A small wiper clears a camera window. Its blade needs a light, steady push toward the glass, which this part supplies from inside the arm. Datum: the arm's pivot axis and the glass's outer face.

- The arm is a steel channel, 4.4 mm wide inside, with its roof 6.8 mm above the glass. The pivot's boss fills it up to 5 mm from the axis.
- The blade lies from 16 to 62 mm out. Its steel back is 3.8 mm above the glass and must be pressed near its middle.
- Force: about 1 N.
- This part also holds the blade to the arm, in permanent joints at both ends.
- The arm sweeps 63° in rain and frost, -20 to 50 °C.
- One per robot, 120 a year.

Only 3 mm lies between the blade's back and the roof, too little for a coil. A leaf fits, and can hold the blade as well. I use hard 301 stainless strip, which keeps its spring and resists rain, laser-cut and bent twice.

The leaf is 4 mm wide and 0.3 mm thick. A flat from 5.5 to 11 mm out is spot-welded under the roof. A 26 mm slope then drops 2.7 mm to a second flat, from 37 to 42 mm out, welded to the blade's back at its middle.

Both bends sit at 6°. The one at the arm is formed 8° further, to 14°, so fitting lifts the tip by about 3.7 mm. That turns the leaf's end back by 1.5 × 8 = 12°, so the bend at the blade is formed 4° less, to 2°. The blade then lies flat with no moment in its weld; with both bends formed 8° further, it would be pressed four times as hard. As a cantilever the leaf then presses with 3 × 1,710 × 3.7/26³ = 1.1 N. The stress is 1.1 × 26/0.06 = 480 MPa, well within hard strip. The inside bend radius is 1.2 mm, four times the thickness.

The model, in CadQuery:

```python
"""Wiper spring, drawn as it sits in the arm, not as it is formed.
The origin is on the pivot axis, 5 mm below the glass's outer face; z points out of the glass, and the leaf runs toward -y."""

import math

import cadquery as cq
from cadquery.selectors import NearestToPointSelector

POD_PLATE_T = 5
BLADE_W = 4
BLADE_TOP = 3.8
WIPER_ROOF = 6.8
LEAF_T = 0.3
LEAF_R = 1.2
LEAF_Y = (42, 37, 11, 5.5)

LEAF_LINE = [(-y, POD_PLATE_T + z) for y, z in zip(LEAF_Y, [BLADE_TOP] * 2 + [WIPER_ROOF - LEAF_T] * 2)]


def bend(*points):
    """Selects the edges across the leaf at these points of its section."""
    first, second = [NearestToPointSelector((0, y, z)) for y, z in points]
    return first + second


# Both ends of the leaf are level, so its two bends have the same angle
start, low, high, end = LEAF_LINE
angle = math.atan2(high[1] - low[1], high[0] - low[0])
shift = LEAF_T * math.tan(angle / 2)
low_back = (low[0] - shift, low[1] + LEAF_T)
high_back = (high[0] - shift, high[1] + LEAF_T)

leaf = (
    cq.Workplane("YZ")
    .polyline([
        start, low, high, end,
        (end[0], end[1] + LEAF_T), high_back, low_back, (start[0], start[1] + LEAF_T),
    ])
    .close()
    .extrude(BLADE_W / 2, both=True)
)

# LEAF_R is the inside radius of the bends
leaf = leaf.edges(bend(low_back, high)).fillet(LEAF_R)
leaf = leaf.edges(bend(low, high_back)).fillet(LEAF_R + LEAF_T)

result = leaf
```
